Two sides of a steel machine base stand parallel with 1,300 mm between their inner faces. They need a cross-tie at two places.

One tie meets the middle of a 50 mm wide leg at each end. The other meets an 80 mm high rail, with its centre 25 mm above the rail's lower edge. One design should serve both places.

The ties sit about 600 mm above the floor, where a fitter will sooner or later put a foot on one, so let it carry 1 kN at mid-length without staying bent. Pull and push along its length stay under 1 kN. It must have no edges that cut hoses. The base is painted and stands indoors. We need 40 a year.

The foot decides the size. With the ends taken as free to turn, 1 kN in the middle of 1,300 mm gives 325,000 N mm. A 33.7 x 2.6 mm pipe has a section modulus of 1,835 mm³, so it sees 177 MPa, below the 235 MPa yield of S235. The next pipe down, 26.9 x 2.6, would see 295 MPa and stay bent. Along its length the pipe would buckle only near 38 kN.

A round section has no edge to cut a hose, and it needs no turning to fit either place. On the leg it leaves 8 mm at each side for the weld.

The pipe is sawn square to 1,300 mm and welded round both ends. The second weld shuts the pipe, and with no hole the heated air inside would blow through the weld as it closes. So the pipe has a 5 mm vent hole through one wall, 80 mm from one end, with its edge deburred; the foot bends the pipe little there, so the hole may face any way.

CAD program (build123d, mm):

```python
"""Tie bar."""

from build123d import *

BASE_W = 1400
TOP_RAIL = (50, 80, 5)
TIE_BAR = (33.7, 2.6)
VENT = 5  # lets the air out while the second end is welded shut
NEAR_OUT, FAR_OUT = TOP_RAIL[0], BASE_W - TOP_RAIL[0]


def rod(d, z0, z1, mode=Mode.ADD):
    with Locations((0, 0, (z0 + z1) / 2)):
        Cylinder(d / 2, abs(z1 - z0), mode=mode)


def ring(bore, outside, length):
    with BuildPart() as piece:
        rod(outside, 0, length)
        rod(bore, 0, length, Mode.SUBTRACT)
    return piece.part


d, wall = TIE_BAR

with BuildPart() as tie:
    add(ring(d - 2 * wall, d, FAR_OUT - NEAR_OUT))
    with Locations(Location((0, 0, 80), (90, 0, 0))):
        Cylinder(VENT / 2, d, align=(Align.CENTER, Align.CENTER, Align.MIN), mode=Mode.SUBTRACT)  # from the axis outward, so through one wall; deburr

result = tie.part
```
